This is the lower half of the link between a robot's wrist and palm. Datum: the wrist's swing axis (z) at mid-height, x toward the palm.

- It swings 25° each way in a 15 x 21 x 4 bearing whose inner end face lies at z = -8.3. A fixed plate fills the space below that level.
- The palm turns 30° each way on an M3 bolt along y at x = 22. Two 3 x 8 x 4 bearings sit at |y| = 15 to 19 and go in from the middle. Outside them, palm pieces begin at |y| = 22.5. Between them, two more sit on the bolt: up to 15.4 mm in diameter from y = -5.5 to 7, and at most 7.4 mm from there to the bearings.
- A cover closes the link from z = 4.5 up, with M2 screws at x = 10.5, y = ±15.5. It swings in a like bearing in a second plate above.
- Eight 2 mm tubes and eight servo leads pass between the two halves.
- A 0.8 mm cord comes up the swing axis and leaves toward the palm. It comes off a 2 x 6 x 3 roller in the lower plate, with its pin at x = -3.5, z = -14.6, which reaches 0.7 mm into the large bearing. Swinging must not change its length. A 2 x 6 x 3 roller is available.
- Cords press the palm against the bolt's bearings with 70 N.

Dry laboratory; 20 a year.

The cord keeps its length only if it lies on the swing axis. The roller's pin is therefore 3.5 mm in front of that axis: the roller's 3 mm radius and half the cord leave its centre within 0.1 mm of it. The journal for the large bearing is hollow, bored 12, so that the cord and both rollers have room; its wall is still about 1.5 mm.

A flat floor from z = -8 to -4.5 joins this journal to two side walls and leaves the middle open for tubes and leads. The walls end in two ears, 7 mm thick, at |y| = 15 to 22. Each holds its bolt bearing in a seat open to the middle; the hole beyond is only 7 mm, which leaves a lip that stops the ring.

I print it in resin. The bearing seats stay as printed, with 0.1 mm of play, and their rings are bonded. The roller's pin goes into a reamed blind hole, entered from one side. Two bonded inserts take the cover's screws.

The part in CadQuery (millimetres):

```python
"""Far wrist body. The origin lies 27 behind the swing axis, which stands at x = YAW_X."""

import cadquery as cq

PRESS = 0.03  # play of the reamed pin hole
BOND = 0.1  # play of a journal or seat that stays as printed; too inexact to press, it is bonded or shut in
PITCH_BEARING = (3, 8, 4)  # 693
YAW_BEARING = (15, 21, 4)  # 6702
PIN_D = 2
PIN_HOLE = PIN_D + PRESS  # the pins are bonded, for a press fit would crack the resin
INSERT_D, INSERT_LENGTH = 3.5, 4
INSERT_HOLE = INSERT_D + BOND
YAW_SHOULDER_D = 16.8
PITCH_LIP_D = 7
YAW_X, FAR_X = 27, 49
PLATE_Z = (8.3, 19)
INNER_ROLLER = (30.5, 5.6)
SLAB_Z = (4.5, 8)
FAR_EAR_Y = (15, 22)
FAR_SCREW = (37.5, 15.5)
YAW_BORE = 12  # the hollow of a yaw stub, into which a guide roller reaches from each end


def across(x, y, z, d):
    """A rod along y, between the two values of y."""
    return cq.Workplane("XZ", origin=(x, max(y), z)).circle(d / 2).extrude(max(y) - min(y))


def far_slab():
    """One of the link's two floors, here the lower one, with its hollow yaw stub and the pocket of a guide roller."""
    thickness = SLAB_Z[1] - SLAB_Z[0]
    floor = (
        cq.Sketch()
        .polygon([(YAW_X - 4, -10), (34.5, -19), (40.5, -19), (40.5, 19), (34.5, 19), (YAW_X - 4, 10), (YAW_X - 4, -10)])
        .vertices(">>X[1]")
        .fillet(3)
        .reset()
    )
    r, width = (YAW_BEARING[0] - BOND) / 2, YAW_BEARING[2]
    stub = (
        cq.Workplane("XZ", origin=(YAW_X, 0, -PLATE_Z[0]))
        .polyline([
            (0, 1), (YAW_SHOULDER_D / 2, 1), (YAW_SHOULDER_D / 2, 0), (r, 0),
            (r, 0.3 - width), (r - 0.3, -width), (0, -width),
        ])
        .close()
        .revolve(360, (0, 0, 0), (0, 1, 0))
    )
    bore = cq.Workplane("XY", origin=(YAW_X, 0, -14)).circle(YAW_BORE / 2).extrude(14 - SLAB_Z[1])
    pocket_x = (YAW_X - 1.5, INNER_ROLLER[0] + 3.4)
    pocket = cq.Workplane("XY", origin=(pocket_x[0], 0, -SLAB_Z[1])).box(
        pocket_x[1] - pocket_x[0], 3.6, SLAB_Z[1], centered=(False, True, False)
    )
    return (
        cq.Workplane("XY", origin=(0, 0, -SLAB_Z[1]))
        .placeSketch(floor)
        .extrude(thickness)
        .union(cq.Workplane("XY", origin=(YAW_X, 0, -SLAB_Z[1])).circle(21.6 / 2).extrude(thickness))
        .union(stub)
        .cut(bore)
        .cut(pocket)
    )


def make_far_wrist_body():
    """Turns between the plates and carries the palm's cross bolt."""
    cheek = (
        cq.Sketch()
        .polygon([
            (40.5, 12), (43, FAR_EAR_Y[0]), (43, FAR_EAR_Y[1]), (41, FAR_EAR_Y[1]),
            (35, 19), (31.5, 13), (40.5, 12),
        ])
        .vertices(">>X[1]")
        .fillet(2)
        .reset()
    )
    cheeks = (
        cq.Workplane("XY", origin=(0, 0, -SLAB_Z[1]))
        .placeSketch(cheek)
        .extrude(SLAB_Z[0] + SLAB_Z[1])
        .mirror("XZ", union=True)
    )

    # ears of the far pitch bearings
    ear = (
        cq.Sketch()
        .polygon([
            (40.8, -SLAB_Z[1]), (FAR_X + 6, -SLAB_Z[1]), (FAR_X + 13, 0),
            (FAR_X + 6, SLAB_Z[1]), (40.8, SLAB_Z[1]), (40.8, -SLAB_Z[1]),
        ])
        .vertices(">X")
        .fillet(3)
        .reset()
        .vertices(">>X[1]")
        .fillet(8)
        .reset()
    )
    gap = (
        cq.Sketch()
        .polygon([
            (40, -FAR_EAR_Y[0]), (FAR_X + 6, -FAR_EAR_Y[0]), (FAR_X + 14, 1 - FAR_EAR_Y[1]),
            (FAR_X + 14, FAR_EAR_Y[1] - 1), (FAR_X + 6, FAR_EAR_Y[0]), (40, FAR_EAR_Y[0]),
            (40, -FAR_EAR_Y[0]),
        ])
        .vertices(">>X[1]")
        .fillet(6)
        .reset()
    )
    ears = (
        cq.Workplane("XZ", origin=(0, FAR_EAR_Y[1], 0))
        .placeSketch(ear)
        .extrude(2 * FAR_EAR_Y[1])
        .cut(cq.Workplane("XY", origin=(0, 0, -9)).placeSketch(gap).extrude(18))
    )

    # bearing seats with a lead-in
    r, y = (PITCH_BEARING[1] + BOND) / 2, FAR_EAR_Y[0]
    seats = (
        cq.Workplane("XY", origin=(FAR_X, 0, 0))
        .polyline([
            (0, y - 0.5), (r + 0.2, y - 0.5), (r + 0.2, y), (r, y + 0.3),
            (r, y + PITCH_BEARING[2]), (0, y + PITCH_BEARING[2]),
        ])
        .close()
        .revolve(360, (0, 0, 0), (0, 1, 0))
        .mirror("XZ", union=True)
    )

    body = (
        far_slab()
        .union(cheeks)
        .union(ears)
        .cut(across(FAR_X, (-FAR_EAR_Y[1], FAR_EAR_Y[1]), 0, PITCH_LIP_D))
        .cut(seats)
    )

    # seats of the threaded inserts, with room for the screw's tip
    inserts = cq.Workplane("XY", origin=(0, 0, SLAB_Z[0])).pushPoints(
        [(FAR_SCREW[0], FAR_SCREW[1]), (FAR_SCREW[0], -FAR_SCREW[1])]
    )
    body = body.cut(inserts.circle(INSERT_HOLE / 2).extrude(-INSERT_LENGTH))
    body = body.cut(inserts.circle((INSERT_HOLE - 1) / 2).extrude(-(INSERT_LENGTH + 2)))
    return roller_pin(body)


def roller_pin(body):
    """A blind hole between two bosses, entered from -y."""
    x, z = INNER_ROLLER
    return (
        body.union(across(x, (1.8, 7.5), -z, 4.4))
        .union(across(x, (-6, -1.8), -z, 4.4))
        .cut(across(x, (-FAR_EAR_Y[1], -6), -z, PIN_D + 0.6))
        .cut(across(x, (-6, 6), -z, PIN_HOLE))
    )


result = make_far_wrist_body()
```
